A removable drone battery is shut for good under this lid, which slides with it into the fuselage and must stop the pack from going in upside down. From the seam with the tray and the pack's front face, the case is 29.8 wide and 65.5 long, and the tray's wall, 1 mm thick and 1.25 at the back, has a rebate 0.48 deep inside its outer 0.47; the cell, 27 wide, begins 8 back and stands 4.6 up, and needs 1 mm to swell. In the front wall are a USB-C socket of 8.94 × 3.26, centred 2.2 up, and a charge lamp 11.5 to the left and 1.25 up, while a battery connector 11 wide comes up to the seam; the fuselage leaves 6.8 overhead and 15.2 to each side, its upper corners filled by 2 mm at 45°. A protection board, 27 wide with corners of 1 mm radius, stands 5.2 up between 4.5 and 5.3 back. The tray is 6.9 deep, and its lower long edges have a radius of 1 mm. 200,000 a year.

The cell sets the height: 4.6 mm, 1 mm for swelling and a 1 mm roof make 6.6, which leaves 0.2 under the fuselage.

The long upper edges have a chamfer of 1.8 mm that passes the filled corners of the opening. A pack that is upside down presents its other edges there and stops. The front edge is chamfered by 1 mm as a lead-in. Inside, the long chamfers would pass the protection board's corners of 1 mm radius by only 0.08 mm, which a routed board's tolerance of 0.1 mm can use up; so I ask the board's designer for a radius of 1.5 mm on its upper corners, for a gap of 0.29.

I mould the lid in ABS, which welds well with ultrasound, and so the case closes without screws or room for them. A lip 0.45 mm deep drops into the tray's rebate and locates the lid for welding; it is left out over the battery connector. Flat underneath, the lip would give the ultrasound nothing to melt first, and the weld would be weak and uneven; so a pointed ridge 0.25 mm high and 0.3 mm wide runs along its underside. Until it melts, it holds the lid 0.22 mm up, with the lip already 0.23 mm deep in the rebate.

USB socket and lamp get notches that are open at the seam, so the lid goes on from above with both already in place and its tool needs no slide. The notches' flanks lean 3°, where the mould's halves shut on each other. Inside corners have a radius of 0.5 mm.

The part in CadQuery (millimetres):

```python
"""Pack lid, as it lies in the craft: the seam is at z = 27.2, the pack's front face at y = -21.8. The nose points to -y; left, looking forward, is +x."""

import math
import cadquery as cq

WALL, DRAFT = 1.0, 1.0
SHUT_OFF = 3  # the lean of edges along which a mould's halves shut on each other
INSIDE_R = WALL / 2
SIDES = (-1, 1)
PACK_W = 14.9
PACK_FRONT = -21.8
PACK_BACK = 43.7
PACK_SPLIT = 27.2
PACK_TOP = 33.8
PACK_NOSE, PACK_KEY, PACK_BACK_T = 1, 1.8, 1.25  # the lead-in; the chamfered upper corners pass the fuselage's opening one way up only
PACK_CORNER = 1.5
PACK_SKIN = 1.0
RIDGE_H, RIDGE_W = 0.25, 0.3  # under the lip, for the ultrasound to melt
JACK_W = 11
USB_SIZE, USB_Z, LAMP_AT = (8.94, 3.26, 5), 29.4, (11.5, 28.45)  # USB Type-C receptacle, mouth 8.34 x 2.56; the charge lamp: x, z


def tan(degrees):
    return math.tan(math.radians(degrees))


def block(half, front, back, start, end, draft=DRAFT, r=0):
    """A block from start to end in z; it narrows by the draft, or widens if that is negative."""
    outline = cq.Sketch().rect(2 * half, back - front)
    if r:
        outline = outline.vertices().fillet(r)
    return (
        cq.Workplane("XY", origin=(0, (front + back) / 2, start))
        .placeSketch(outline)
        .extrude(end - start, taper=draft)
    )


def pack_block(end, key, wall=0.0, back_wall=0.0, r=0):
    """From the seam to a roof at end, with the lead-in at its front; key is the chamfer of its long edges there. A hollow reaches past the seam."""
    w, front = PACK_W - wall, PACK_FRONT + wall
    nose, side, flare = PACK_NOSE - 0.55 * wall, key - 0.55 * wall, wall * tan(DRAFT)
    body = block(w + flare, front - flare, PACK_BACK - back_wall + flare, PACK_SPLIT - wall, end, r=r)
    body = body.cut(
        cq.Workplane("YZ")
        .polyline([(front - 1, end - nose - 1), (front + nose + 1, end + 1), (front - 1, end + 1)])
        .close()
        .extrude(20, both=True)
    )
    for s in SIDES:
        body = body.cut(
            cq.Workplane("XZ")
            .polyline([(s * (w + 1), end - side - 1), (s * (w - side - 1), end + 1), (s * (w + 1), end + 1)])
            .close()
            .extrude(50, both=True)
        )
    return body


def pack_room(end, key):
    """The hollow of the lid, with rounded corners."""
    core = pack_block(end - INSIDE_R, key, WALL + INSIDE_R, PACK_BACK_T + INSIDE_R)
    return core.shell(INSIDE_R).union(core)


def pack_step():
    """The lid's lip, which locates it in the tray for welding; the room hollows it."""
    step = WALL / 2
    return block(PACK_W - step, PACK_FRONT + step, PACK_BACK - step, PACK_SPLIT, PACK_SPLIT - 0.45, r=1)


def weld_ridge():
    """Along the middle of the lip's underside, as moulded; the weld melts it. Its flanks lean 30 degrees and nearly meet."""
    foot, outer, inner = PACK_SPLIT - 0.45, 0.75 * WALL - RIDGE_W / 2, 0.75 * WALL + RIDGE_W / 2
    ridge = block(PACK_W - outer, PACK_FRONT + outer, PACK_BACK - outer, foot, foot - RIDGE_H, draft=30, r=PACK_CORNER - outer)
    return ridge.cut(
        block(PACK_W - inner, PACK_FRONT + inner, PACK_BACK - inner, foot, foot - RIDGE_H, draft=-30, r=PACK_CORNER - inner)
    )


def notch(x, half, top, draft):
    """Through the front wall, from top to below the lip."""
    bottom = PACK_SPLIT - 1
    foot = half - (top - bottom) * tan(draft)
    return (
        cq.Workplane("XZ", origin=(0, PACK_FRONT + 2, 0))
        .polyline([(x - foot, bottom), (x + foot, bottom), (x + half, top), (x - half, top)])
        .close()
        .extrude(3)
    )


# the pack's upper half, with its lip and weld ridge
lid = pack_block(PACK_TOP, PACK_KEY, r=PACK_CORNER).union(pack_step())
lid = lid.cut(pack_room(PACK_TOP - PACK_SKIN, PACK_KEY)).union(
    weld_ridge()
)
lid = lid.cut(notch(0, JACK_W / 2 + 0.2, PACK_SPLIT, DRAFT))

# For the charging socket and its lamp.
lid = lid.cut(notch(0, USB_SIZE[0] / 2 + 0.05, USB_Z + USB_SIZE[1] / 2 + 0.1, -SHUT_OFF))
lid = lid.cut(notch(LAMP_AT[0], 1.1 / 2, LAMP_AT[1] + 0.6, -SHUT_OFF))

result = lid
```
